- One of three soft fingers that pick food and drinks cans. It must curl inwards at +100 kPa, open at −70 kPa and return by itself.
- Datum: housing's underside and the bracket face that closes its open side; x outwards, z up. The work is on the −x side.
- Housing: pocket 22 mm wide and 24 mm deep, corners of 3.5 mm. Its 2 mm floor has a slot 19.4 mm wide, open at x = 0 and 19.3 mm deep.
- Plug: rests at z = 11 mm. Its nose reaches 6 mm down, with a bead 20 × 18 mm that should squeeze the rubber by about a fifth.
- Force on a can: 4.1 N, 37.5 mm below the datum, with the tip preloaded by 4.5 mm.
- Free length: 50 to 65 mm.
- Food contact; a million picks wanted.
- 1,800 a year.

Food contact and constant flexing point to silicone, at Shore A 60. I compression-mould it in one piece over a loose mandrel, because a glued seam would lie in the walls that stretch most.

- The gripping wall is 5 mm thick; the back has four ribs with 1.5 mm walls. Air lengthens the back only, so the finger curls towards the work.
- Troughs are cut 9 mm deep and rounded to 1.8 mm, to spread the strain.
- A 7.5 mm fillet inside, along the gripping wall, braces the side walls against folding under vacuum.
- Free length is 55 mm. I expect 4.5 N on the can with its preload; force and life need tests.
- The heel fills the pocket up to the plug and stands on its floor. Its mouth, 19 × 17 mm, leaves 2.5 mm walls for the bead to squeeze, and lets the mandrel out.
- Twelve grooves, 0.5 mm deep, give the gripping face a tread.

The part in FreeCAD (millimetres):

```python
"""Finger."""

import math
import FreeCAD as App
import Part
from FreeCAD import Vector

TONGUE_W = 19
LUG_GAP = TONGUE_W + 0.4
POCKET_W, POCKET_D, POCKET_R, FLOOR_T = 22, 24, 3.5, 2
FINGER_L, FINGER_W, FINGER_HIGH, STRIP_T, STRIP_R = 55, 20, 25.5, 4.5, 0.8
BACK_W, CREST_W, CREST_R, RIB_EDGE_R = 19.2, 17.5, 3.5, 1.8
RIB_COUNT, RIB_FIRST, RIB_PITCH, RIB_TAPER = 4, 7, 11, 6
TROUGH_HIGH, TROUGH_R = 16.5, 1.8
TIP_W, TIP_TAPER_L, TIP_R = 12, 9, 3
NAIL_SHORT, NAIL_END_R, NAIL_ROOT_R, NAIL_BLEND = 1, 3, 11.5, 2.5
PAD, PAD_DROP, PAD_R = 1, 2.5, 2  # the gripping face stands out from the neck
TREAD_COUNT, TREAD_FIRST, TREAD_PITCH, TREAD_R, TREAD_L, TREAD_DEPTH = 12, 9.5, 3.5, 0.8, 13, 0.5
RIB_WALL, CREST_WALL, GRIP_WALL, NECK_WALL, HEEL_WALL, CORE_R = 1.5, 2, 5, 2.2, 2.5, 1
GUSSET_R = 7.5  # a fillet inside, along the strip, braces each side wall up to the troughs, so that the vacuum can't fold the ribs over sideways
HEEL_TOP, HEEL_LEAD, MOUTH_R, MOUTH_DEPTH, MOUTH_BLEND = 11, 0.8, 3, 7, 0.5
NECK_W = LUG_GAP
NECK_D = 19
NECK_BLEND, FLARE_L, FLARE_DROP, FLARE_RISE = 1, 2.5, 0.2, 0.6  # the neck flares into the heel
MOUTH_D, MOUTH_W = POCKET_D - 2 * HEEL_WALL, POCKET_W - 2 * HEEL_WALL
RIBS = [-RIB_FIRST - k * RIB_PITCH for k in range(RIB_COUNT)]
TROUGHS = [rib + RIB_PITCH / 2 for rib in RIBS]
NAIL_Z, HUB_X = RIBS[-1] - RIB_PITCH / 2, STRIP_T - PAD
X, Y, Z = Vector(1, 0, 0), Vector(0, 1, 0), Vector(0, 0, 1)


def rounded_outline(corners, origin, x_dir=X, y_dir=Y):
    """A face through corners (x, y, radius)."""
    points = [origin + x_dir * x + y_dir * y for x, y, _ in corners]
    count = len(points)
    bends = []
    for k, corner in enumerate(points):
        r = corners[k][2]
        back = (points[k - 1] - corner).normalize()
        ahead = (points[(k + 1) % count] - corner).normalize()
        half = back.getAngle(ahead) / 2
        reach = r / math.tan(half)
        middle = corner + (back + ahead).normalize() * (r / math.sin(half) - r)
        bends.append((corner + back * reach, middle, corner + ahead * reach))
    edges = []
    for k, (start, middle, end) in enumerate(bends):
        if corners[k][2]:
            edges.append(Part.Arc(start, middle, end).toShape())
        edges.append(Part.LineSegment(end, bends[(k + 1) % count][0]).toShape())
    return Part.Face(Part.Wire(edges))


def midpoint(edge):
    return edge.valueAt(edge.getParameterByLength(edge.Length / 2))


def creases(part, below):
    """The edges under a height at which two faces meet at an angle."""
    def sharp(edge):
        point = midpoint(edge)
        faces = [face for face in part.Faces if any(edge.isSame(e) for e in face.Edges)]
        normals = [face.normalAt(*face.Surface.parameter(point)) for face in faces]
        return len(normals) == 2 and math.degrees(normals[0].getAngle(normals[1])) > 5

    return [edge for edge in part.Edges if midpoint(edge).z < below - 0.01 and sharp(edge)]


def back_section(wall, floor, roof=0, gusset=0):
    """The section through a rib, less its walls and roof, placed at the finger's tip."""
    base, crest, high, r = BACK_W / 2 - wall, CREST_W / 2 - wall, FINGER_HIGH - roof, CREST_R - wall / 2
    return rounded_outline([(floor, -base, gusset), (high, -crest, r), (high, crest, r), (floor, base, gusset)], Vector(-PAD, 0, -FINGER_L))


def valley(corners):
    """A cutter that arches over the finger's back: corners (radius, z, fillet) turned about the top of the strip."""
    hub = Vector(HUB_X, 0, 0)
    return rounded_outline(corners, hub, Vector(-1, 0, 0), Z).revolve(hub, Z, 360)


def flank(radius, wall=0):
    """From a trough's middle to the rib beside it; with a wall, to the chamber in that rib."""
    taper = math.radians(RIB_TAPER)
    return (radius - TROUGH_HIGH + STRIP_T - TROUGH_R) * math.tan(taper) + (TROUGH_R + wall) / math.cos(taper)


def trough(z, wall=0):
    """The valley between two ribs, grown by a wall's thickness for the inside."""
    apex, mouth = -flank(0, wall) / math.tan(math.radians(RIB_TAPER)), flank(FINGER_HIGH, wall)
    return valley([(apex, z, TROUGH_R + wall), (FINGER_HIGH, z - mouth, 0), (FINGER_HIGH, z + mouth, 0)])


def neck_valley(radius, wall, upper):
    """The valley over the first rib, as round as the others, which runs on up the neck through the corners given."""
    return valley([(radius, TROUGHS[0] - flank(radius, wall), TROUGH_R + wall), (FINGER_HIGH, TROUGHS[0] - flank(FINGER_HIGH, wall), 0), (FINGER_HIGH, HEEL_TOP, 0), *upper])


def make_finger_skin():
    top, neck, end, past = FLOOR_T + POCKET_R, NECK_D - HUB_X, NAIL_SHORT - FINGER_L, -2 * FINGER_L
    flare = [(neck + FLARE_L, HEEL_TOP, 0), (neck + FLARE_L, FLOOR_T + FLARE_RISE, 0), (neck, FLOOR_T - FLARE_DROP, NECK_BLEND)]
    nail = [(NAIL_ROOT_R, NAIL_Z + flank(NAIL_ROOT_R), NAIL_BLEND), (FINGER_HIGH, NAIL_Z + flank(FINGER_HIGH), 0), (FINGER_HIGH, past, 0),
            (0, past, 0), (0, end, 0), (NAIL_END_R, end, 2 * NAIL_BLEND)]
    side = [(HUB_X, top, 0), (0, top, 0), (0, PAD - PAD_DROP, PAD_R), (-PAD, -PAD - PAD_DROP, PAD_R), (-PAD, past, 0), (HUB_X, past, 0)]
    half = [(NECK_W / 2, top, 0), (NECK_W / 2, 0, PAD_R), (FINGER_W / 2, -PAD_DROP, PAD_R), (FINGER_W / 2, TIP_TAPER_L - FINGER_L, 2 * TIP_R), (TIP_W / 2, -FINGER_L, TIP_R)]
    bellows = back_section(0, STRIP_T / 2).extrude(Z * (FINGER_L + top))
    bellows = bellows.cut([neck_valley(neck, 0, flare), *(trough(z) for z in TROUGHS[1:]), valley(nail)])
    bellows = bellows.makeFillet(RIB_EDGE_R, [edge for edge in creases(bellows, top) if midpoint(edge).x > HUB_X - 1])
    # The flat strip that doesn't stretch, with its tread
    strip = rounded_outline(side, Vector(0, -FINGER_W, 0), X, Z).extrude(Y * (2 * FINGER_W))
    outline = rounded_outline(half + [(-y, z, r) for y, z, r in half[::-1]], Vector(-FINGER_HIGH, 0, 0), Y, Z)
    strip = strip.common(outline.extrude(X * (2 * FINGER_HIGH)))
    strip = strip.makeFillet(STRIP_R, [edge for edge in creases(strip, top) if midpoint(edge).x < 0.01])
    strip = strip.cut([
        Part.makeCylinder(TREAD_R, TREAD_L, Vector(TREAD_DEPTH - TREAD_R - PAD, TREAD_L / 2, -TREAD_FIRST - k * TREAD_PITCH), Vector(0, -1, 0))
        for k in range(TREAD_COUNT)
    ])
    # Heel, which stands on the housing's floor
    y = POCKET_W / 2
    heel = rounded_outline([(-y, HEEL_TOP, 0), (-y, FLOOR_T, POCKET_R), (y, FLOOR_T, POCKET_R), (y, HEEL_TOP, 0)], Vector(0, 0, 0), Y, Z)
    heel = heel.extrude(X * POCKET_D)
    heel = heel.makeChamfer(HEEL_LEAD, [e for e in heel.Edges if e.CenterOfMass.x > POCKET_D - 0.01 and e.CenterOfMass.z < HEEL_TOP - 0.01])
    return heel.fuse([bellows, strip]).removeSplitter()


def make_finger_room():
    """The air space: mouth, neck, the channel along the strip and a chamber in each rib. The core stretches the neck by 27% and the troughs by 48% as it leaves."""
    top, neck, past = HEEL_TOP - 1, NECK_D - NECK_WALL - HUB_X, -2 * FINGER_L
    end = [(0, NAIL_Z + flank(0, RIB_WALL), 0), (FINGER_HIGH, NAIL_Z + flank(FINGER_HIGH, RIB_WALL), 0), (FINGER_HIGH, past, 0), (0, past, 0)]
    chambers = back_section(RIB_WALL, GRIP_WALL, CREST_WALL, GUSSET_R).extrude(Z * (FINGER_L + top))
    chambers = chambers.cut([neck_valley(neck, RIB_WALL, [(neck, HEEL_TOP, 0)]), *(trough(z, RIB_WALL) for z in TROUGHS[1:]), valley(end)])
    chambers = chambers.makeFillet(CORE_R, creases(chambers, top))
    x, y = MOUTH_D / 2, MOUTH_W / 2
    mouth = rounded_outline([(-x, -y, MOUTH_R), (x, -y, MOUTH_R), (x, y, MOUTH_R), (-x, y, MOUTH_R)], Vector(POCKET_D / 2, 0, HEEL_TOP))
    mouth = mouth.extrude(Vector(0, 0, -MOUTH_DEPTH))
    mouth = mouth.makeFillet(MOUTH_BLEND, [e for e in mouth.Edges if e.CenterOfMass.z < HEEL_TOP - MOUTH_DEPTH + 0.01])
    return mouth.fuse(chambers)


finger = make_finger_skin().cut(make_finger_room())

result = finger
Part.show(result)
```
